Inside a solar junction box, this conductor links a cell ribbon, a bypass diode's anode and any output cable, and cools the diode.

- Datum: the box's centre. Distances run outward along the box.
- The ribbon, 8 mm wide, rises at 0.7 to 1.1 mm and folds outward to 10 mm, onto the conductor's rear face. The box is lowered over it.
- The diode's two feet reach out to 3.8 mm, between 7.4 and 13.8 mm to one side.
- The opposite pole's plate begins 1.5 mm beyond the centre and its ribbon, also 8 mm wide, 0.7 mm beyond, 12 V away.
- Two 3 mm plastic posts stand at 20 mm, 11 mm to each side.
- The cable's 2.6 mm core lies on the rear face from 24 mm, its 5.7 mm jacket from 31 mm.
- The box's side walls are 17 mm off centre.
- 13.3 A; up to 5 W from the diode all day at 75 °C, under silicone. Most of that heat leaves by the diode's tab, into the opposite pole's plate.
- 1,500,000 a year.

Cooling sets the size here, since 13.3 A alone would need little copper. The diode's feet bring in only the smaller share of its 5 W, but what this plate draws off helps the opposite one. I fill the room available with a flat plate of 28.5 x 32 x 0.8 mm, which offers about 870 mm² on each face to the silicone. Even across the two post holes, 13.3/(25.6 x 0.8) = 0.65 A/mm².

It is stamped from copper, which carries heat and current well, and tinned for solder.

The inner edge stands 1.5 mm from the centre, 3 mm from the opposite plate and at least 2.8 mm from its ribbon, and gives the diode's feet 2.3 mm to sit on. A notch 10.4 mm wide sets it back to 3.6 mm at the ribbon, 2.5 mm clear as the box comes down; a straight edge would leave 0.4 mm.

The plate ends at 30 mm, because the jacket hangs lower than its rear face. The core still gets 6 mm of weld. Holes of 3.2 mm fit the posts, and corners are rounded to 0.8 mm.

CAD program (build123d, mm):

```python
"""Minus terminal."""

from build123d import *

RIBBON_W = 8
RIBBON_T = 0.4
LEAD_X = 0.7
TERMINAL_END, TERMINAL_W, TERMINAL_T, TERMINAL_GAP, TERMINAL_R = 30, 32, 0.8, 3, 0.8
RIBBON_PLAY = (2.5, 1.2)
NOTCH_X, NOTCH_Y = LEAD_X + RIBBON_T + RIBBON_PLAY[0], RIBBON_W / 2 + RIBBON_PLAY[1]
TERMINAL_HALF = [(TERMINAL_END, TERMINAL_W / 2), (TERMINAL_GAP / 2, TERMINAL_W / 2), (TERMINAL_GAP / 2, NOTCH_Y), (NOTCH_X, NOTCH_Y)]
TERMINAL_OUTLINE = TERMINAL_HALF + [(x, -y) for x, y in reversed(TERMINAL_HALF)]
POST_X = 20
POST_Y = 11
POST_HOLE = 3.2


def make_plus_terminal():
    """The opposite pole's plate, toward +x, which carries the diode's cathode; mirrored below, it takes the anode's feet.

    The ribbon rises through the notch and is soldered on top, which is the rear face.
    """
    with BuildPart() as terminal:
        with BuildSketch() as plate:
            Polygon(*TERMINAL_OUTLINE, align=None)
            fillet(plate.vertices(), TERMINAL_R)
            with Locations((POST_X, -POST_Y), (POST_X, POST_Y)):
                Circle(POST_HOLE / 2, mode=Mode.SUBTRACT)
        extrude(amount=TERMINAL_T)
    return terminal.part


result = make_plus_terminal().mirror(Plane.YZ)
```
